In an air scissor this rod turns a piston's 10 mm stroke into the lift of a blade's tail. The datum is the piston's seat for it, at rest: an 11.96 mm pilot, 3 mm deep, with an M8 hole threaded 15 mm further behind. A rubber washer of 11.6 mm bore sits on the rod from 3 to 6 mm ahead. A bronze bush of 11.98 mm bore runs from 16 to 34 mm, and a guide from 36 to 43.5 mm has walls 5 mm to the right of the axis and 4 mm to the left, looking ahead.

The tail ends in a hard 3 mm radius, 9.5 mm wide. Its centre starts 47.9 mm ahead and 3.0 mm below the axis, and finishes 50.7 mm ahead and 5.8 mm above. It needs most leverage at the start. Thrust reaches 373 N. Air in front of the piston must escape past the rod. Make 1,200 a year.

Sliding under a 3 mm radius puts about 1,000 MPa on the contact, so the surface must be hard and the core tough. 16MnCr5 is turned, milled and case-hardened except on its thread, then ground to 11.92 mm for the bush.

The lifting face is a hollow arc of 50 mm radius that touches the tail at both ends of the stroke. Its slope is 44 degrees at the start and 58 at the end, so the leverage is greatest first, as asked. A straight wedge would do the reverse. The arc's rims are relieved 0.4 mm toward each flat.

Two flats, 4.8 and 3.8 mm off the axis, clear the guide's walls by 0.2 mm. Because they are unequal, the rod cannot enter upside down. They also open the air's way through the bush. They start 6 mm ahead of the shoulder, so the pilot and the rubber washer sit on a full round.

CAD program (build123d, mm):

```python
"""Push rod. Hardened rod with two unequal flats and a hollow wedge; its shoulder is z = 0, the wedge's tip lies toward +x. Fitted, +z points ahead, +x down and +y left."""

from math import sqrt
from build123d import *

SIDE = 36
AXIS_Z = SIDE / 2
SLOT_W = 10
EDGE_BREAK = 0.4
ROOT_R = 0.5  # inside corners of hardened pieces
M8 = (8, 1.25)
SMALL_LEAD_IN = 0.3
BORE_L = 54
STROKE = 10
BUSH_FLANGE_L = 3
GUIDE_W = 9
BUMPER_L = 3
PISTON_BOSS_X = BORE_L - BUSH_FLANGE_L - STROKE - BUMPER_L
PIVOT_X, PIVOT_Z = 114.5, 9.5
OPENING = 15.5
SWING = 16.5  # the tips cross by 1.1 mm at full stroke
TAIL_NOSE, TAIL_NOSE_R = Vector(-29, 13.8), 3
ROD_D, FLAT_PLAY = 12, 0.2
ROD_FLATS = (FLAT_PLAY - SLOT_W / 2, GUIDE_W - SLOT_W / 2 - FLAT_PLAY)  # they also vent the room in front of the piston
ROD_GROUND_D = ROD_D - 0.08  # pressing closes the bush's bore by 0.02
ROD_PILOT_L = 3
ROD_THREAD_L = 12
ROD_RELIEF_D, ROD_RELIEF_L = 6.2, 2.5
ROD_ROUND_L = ROD_PILOT_L + BUMPER_L
ROD_X = PISTON_BOSS_X - ROD_PILOT_L
WEDGE_R, WEDGE_LAND = 50, 0.4
NOSE_OPEN = Vector(PIVOT_X - ROD_X, PIVOT_Z - AXIS_Z) + TAIL_NOSE.rotate(Axis.Z, OPENING)
NOSE_SHUT = Vector(PIVOT_X - ROD_X - STROKE, PIVOT_Z - AXIS_Z) + TAIL_NOSE.rotate(Axis.Z, OPENING - SWING)
NOSE_RISE = NOSE_SHUT - NOSE_OPEN
WEDGE_CENTRE = (NOSE_OPEN + NOSE_RISE / 2 + NOSE_RISE.normalized().rotate(Axis.Z, -90)
                * sqrt((WEDGE_R - TAIL_NOSE_R) ** 2 - (NOSE_RISE.length / 2) ** 2))
ROD_L = WEDGE_CENTRE.X - sqrt(WEDGE_R**2 - (WEDGE_CENTRE.Y + ROD_GROUND_D / 2 - WEDGE_LAND) ** 2)


def half_section(points, plane=Plane.XZ):
    """Sketch of a turned piece from (radius, z) points."""
    with BuildSketch(plane) as section:
        with BuildLine():
            Polyline(*points, close=True)
        make_face()
    return section.sketch


r, thread_r = ROD_GROUND_D / 2, M8[0] / 2
with BuildPart() as rod:
    revolve(half_section([
        (0, -ROD_THREAD_L), (thread_r - 1, -ROD_THREAD_L), (thread_r, 1 - ROD_THREAD_L),
        (thread_r, -ROD_RELIEF_L), (ROD_RELIEF_D / 2, -ROD_RELIEF_L), (ROD_RELIEF_D / 2, 0),
        (r - SMALL_LEAD_IN, 0), (r, SMALL_LEAD_IN), (r, ROD_L), (0, ROD_L)]), Axis.Z)
    fillet(rod.edges().filter_by(GeomType.CIRCLE).filter_by(lambda e: abs(2 * e.radius - ROD_RELIEF_D) < 0.01), ROOT_R)
    with BuildSketch(Plane.YZ), Locations((ROD_FLATS[0] - ROD_D, ROD_ROUND_L), (ROD_FLATS[1], ROD_ROUND_L)):
        RectangleRounded(ROD_D, ROD_L, ROOT_R, align=Align.MIN)
    extrude(amount=ROD_D, both=True, mode=Mode.SUBTRACT)
    # Wedge, with a lead-in toward each flat
    wheel = Plane((-WEDGE_CENTRE.Y, 0, WEDGE_CENTRE.X), x_dir=(-1, 0, 0), z_dir=(0, 0, -1))
    low, high = ROD_FLATS
    revolve(half_section([
        (0, low), (WEDGE_R + EDGE_BREAK, low), (WEDGE_R, low + EDGE_BREAK), (WEDGE_R, high - EDGE_BREAK),
        (WEDGE_R + EDGE_BREAK, high), (0, high)], wheel), Axis(wheel.origin, wheel.y_dir), mode=Mode.SUBTRACT)

result = rod.part
```
